A lift guide in a pallet robot is bolted to a welded steel shelf 5 mm thick that can lie a millimetre out of true. Small seats on the shelf must give the guide's plate a flat, accurate footing, with its underside 6 mm above the shelf, and hold its M5 x 12 screws. The plate is 5 mm thick and its edge is 10 mm from each screw's axis; the shelf's nearest edge is 12 mm away. The shelf has a 6 mm hole under each screw. If the lift overruns its upper stop, a screw pulls up with 2.1 kN. The robot needs 16 seats, or 2400 a year.

The shelf is too thin and too uneven to be the footing itself, so each screw gets a steel boss that is welded on and machined afterwards. S235 bar is sawn to length with stock on top. All seats are then faced, drilled and tapped in one set-up of the welded frame, which takes out the weld's distortion.

The finished boss is 16 mm across and 6 mm high. That diameter lies wholly under the plate and leaves 4 mm of shelf for the weld at the nearest edge. The M5 thread runs right through: 6 mm is 1.2 diameters of engagement, and the last millimetre of the screw enters the hole below. The 2.1 kN pull stresses the screw to about 150 MPa.

The model, in OpenSCAD:

```openscad
// Guide seat.

$fn = 96;

GUIDE_SEAT_D = 16;
GUIDE_SEAT_H = 6;

bore = 5;
outside = GUIDE_SEAT_D;
thick = GUIDE_SEAT_H;
eps = 0.01;

difference() {
    cylinder(d = outside, h = thick);
    translate([0, 0, -eps])
        cylinder(d = bore, h = thick + 2 * eps);
}
```
